- Stops the handlebar of a practice scooter from being pulled out of its deck, while it spins without end.
- Heights from the floor, on the stem's axis.
- Stem: 31.75 mm tube with two 10.2 mm holes, front and back, centred at z = 28.5.
- Foot screw: M5, rises along the axis to z = 30.5. It draws this part down in the holes and must keep it centred.
- Chamber round the stem: 41 mm across, floor at z = 22.5.
- Stop above: a flat nylon ring at z = 32.4, from 32.5 to 39 mm across. The lift before contact should be 0.3 to 1 mm.
- Pull: 500 N, in jerks. The nylon ring wears if the contact is narrow.
- Silicone grease, some damp. 30,000 needed yearly.

A 10 mm round pin fits the stem's holes, but drawn down it would reach z = 33.4, above the stop. I take 1.5 mm off the top. The flat then lies at z = 31.9, 0.5 mm below the ring, and gives a face 7.1 mm wide in place of a line. Both ends together bear on about 40 mm², so 500 N makes about 13 MPa on the nylon.

The length is 38 mm. Each end stands 3 mm out of the tube and still clears the chamber's wall by 1 mm.

Cold-heading steel suits the shape: a header crops the blank and forms the flat and the 0.5 mm chamfers, which lead the pin into the holes. Then it is cross-drilled, tapped M5 through the middle and zinc plated against damp. The screw engages about 7 mm of thread, and its place at mid-length centres the pin. The round underside beds in the stem's holes.

The part in FreeCAD (millimetres):

```python
"""Cross pin. Its round side lies in the stem's holes, its flat slides under the nylon ring.

The origin is the middle of the pin's axis, which sits 28.4 above the floor when drawn down. Y runs front to back, Z up.
"""

import FreeCAD as App
import Part
from FreeCAD import Vector

SCREW_D = 5
PIN_D = 10
PIN_L = 38
PIN_FLAT = 1.5
PIN_CHAMFER = 0.5


def cross_tapped(d, length, edge, thread):
    """A chamfered rod along Y with a thread across its middle."""
    rod = Part.makeCylinder(d / 2, length, Vector(0, -length / 2, 0), Vector(0, 1, 0))
    rims = [e for e in rod.Edges if isinstance(e.Curve, Part.Circle)]
    rod = rod.makeChamfer(edge, rims)
    return rod.cut(Part.makeCylinder(thread / 2, 2 * d, Vector(0, 0, -d)))


above_flat = Part.makeBox(
    2 * PIN_D, 2 * PIN_L, PIN_D, Vector(-PIN_D, -PIN_L, PIN_D / 2 - PIN_FLAT)
)
pin = cross_tapped(PIN_D, PIN_L, PIN_CHAMFER, SCREW_D).cut(above_flat)

result = pin
Part.show(result)
```
